- Inside the plastic cap of a motor drive, two of these posts hold down the cap and a circuit board, and carry the lid.
- Heights are from the top of the aluminium motor housing, which has an M4 thread 10 mm deep under each post:
  - the cap's boss, with a 4.3 mm hole, reaches up to 10 mm;
  - the board, 1.6 mm thick with a 4.3 mm hole, lies on the boss;
  - the lid rests on the post at 47 mm. Its floor is 2.5 mm thick there, and an M3 × 8 screw comes down through it.
- The cap's side wall leaves at least 6 mm of room round the post's axis.
- The lid must come off for service without loosening the board.
- 2,000 a year.

One post does two jobs: its lower end clamps board and cap to the housing, and its upper end takes the lid's screw. The lid can then be removed while the board stays tight.

The sizes follow the stack. The body is 47 − 10 − 1.6 = 35.4 mm long. The M4 end is 20 mm long: 11.6 mm pass through board and boss, and 8.4 mm enter the housing, clear of the bottom of its 10 mm thread. At the top an M3 hole 7 mm deep takes the 5.5 mm of screw that comes through the lid.

I use hexagonal brass bar, 7 mm across flats. An ordinary spanner tightens it, and no flats have to be milled. Its corners reach 4 mm from the axis, inside the 6 mm available, and the flats still overlap the 4.3 mm hole by 1.35 mm on each side.

C360 cuts freely, so sawing, turning and tapping are quick, and it does not rust.

The part in CadQuery (millimetres):

```python
"""Pillar. z = 0 is the underside of the hexagonal body, on the board, 11.6 mm above the motor housing."""

import math

import cadquery as cq

CAP_H = 47
PILLAR_THREAD = 20
BOARD_Z = 10
BOARD_T = 1.6
PILLAR_L = CAP_H - BOARD_Z - BOARD_T

thread = cq.Workplane("XY").circle(4 / 2).extrude(-PILLAR_THREAD).faces("<Z").edges().chamfer(0.5)

pillar = (
    cq.Workplane("XY")
    .polygon(6, 2 * 3.5 / math.cos(math.pi / 6))
    .extrude(PILLAR_L)
    .union(thread)
    .faces(">Z")
    .workplane(origin=(0, 0, PILLAR_L))
    .hole(2 * 1.5, 7)
)

result = pillar
```
